- A puppet's upper jaw is pulled by a 1 mm wire link. This part gives the link a pivot higher than the jaw's existing lug offers.
- Datum: the jaw flap's back edge and top face; the flap is 5 mm plywood and can be drilled.
- Lug: 5 mm plywood standing on the flap, 9.4 mm high, from 7.4 to 19.8 mm ahead of the back edge. It has a 1.2 mm hole, 13.6 mm ahead and 3.2 mm up. It is still loose, and is glued into its slot in the flap from above.
- Pivot wanted: 5.5 mm ahead and 17 mm up, its axis parallel to the lug's hole. The link runs in a plane 2.5 mm outside the lug's outer face.
- Load: 2.2 N steady along the link, up to 4 N when the jaw speeds up. Hands may knock it sideways.
- One a year, made without tooling.

A single wire from the lug's hole would simply turn in it, so the lever stands on two feet. It is bent from 1 mm paperclip wire, which is mild steel, hard-drawn and galvanised.

One leg passes through the lug, bends up just outside its face and leans back to the pivot. There the wire winds into an eye of nearly a turn and a half, shown as a plain ring, with 1.2 mm inside for the link. The second leg drops straight down behind the lug and 4.5 mm into a hole in the flap. As the feet point two ways, the lever goes into the loose lug first; then both are lowered on to the flap, and the two feet are glued in their holes. The feet are 9.2 mm apart along the jaw, so the link's pull loads the legs mostly along their length.

Sideways it is weak. Hard-drawn wire yields at some 600 N/mm², so two legs of about 17 mm bend for good at 2 × 100 N mm / 17 mm = 12 N. That is accepted, as the wire can be bent back by hand.

The model, in CadQuery:

```python
"""Link lever.

x runs along the flap's back edge from the jaw's middle, and y = 0 is that edge, with the front at -y.
z = 0 is the flap's underside, so the top face that heights are given from lies at z = 5.
"""

import math
import cadquery as cq

PLY = 5
LUG_X = -32.3  # the lug's inner face; its outer one lies PLY further along x
LUG_ALONG = 13.6
LUG_OVER = 3.2
WIRE_D, WIRE_HOLE, WIRE_BEND = 1, 1.2, 1
LEVER_ALONG, LEVER_OVER, LEVER_PITCH, LEVER_FOOT = 5.5, 17, 1.1, 4.5
LEVER_R = (WIRE_HOLE + WIRE_D) / 2
LEVER_X = LUG_X + PLY + WIRE_BEND  # its front leg
LEVER_SPAN = (LUG_ALONG - LEVER_ALONG, LEVER_OVER - LUG_OVER)  # from the lug's hole to the eye
LEVER_LEAN = math.degrees(math.atan2(*LEVER_SPAN) - math.asin(LEVER_R / math.hypot(*LEVER_SPAN)))
LEVER_WRAP = 540 - LEVER_LEAN
LEVER_HEEL = (LEVER_X - LEVER_PITCH * LEVER_WRAP / 360, LEVER_R - LEVER_ALONG)  # where its rear leg stands in the flap


def sin(degrees):
    return math.sin(math.radians(degrees))


def cos(degrees):
    return math.cos(math.radians(degrees))


foot, eye_z = (LUG_X, -LUG_ALONG, PLY + LUG_OVER), PLY + LEVER_OVER
rise = math.sqrt(math.hypot(*LEVER_SPAN) ** 2 - LEVER_R**2)  # along the leaning front leg, up to where it meets the eye

# the leg from the lug's hole up to the eye
front_path = (
    cq.Workplane(cq.Plane(origin=foot, xDir=(1, 0, 0), normal=(0, -cos(LEVER_LEAN), sin(LEVER_LEAN))))
    .hLine(LEVER_X - LUG_X - WIRE_BEND)
    .tangentArcPoint((WIRE_BEND, WIRE_BEND))
    .vLine(rise - WIRE_BEND)
)
front = cq.Workplane("YZ", origin=foot).circle(WIRE_D / 2).sweep(front_path)

# the one from the eye down into the flap
rear = (
    cq.Workplane("XY", origin=(*LEVER_HEEL, PLY - LEVER_FOOT))
    .circle(WIRE_D / 2)
    .extrude(LEVER_OVER + LEVER_FOOT)
)

# the eye's turn and a half, as a plain ring
eye = (
    cq.Workplane("YZ", origin=((LEVER_X + LEVER_HEEL[0]) / 2, -LEVER_ALONG, eye_z))
    .circle(LEVER_R + WIRE_D / 2 + 0.02)
    .circle(WIRE_HOLE / 2 - 0.02)
    .extrude((LEVER_X - LEVER_HEEL[0] + WIRE_D + 0.04) / 2, both=True)
)

result = eye.union(front).union(rear)
```
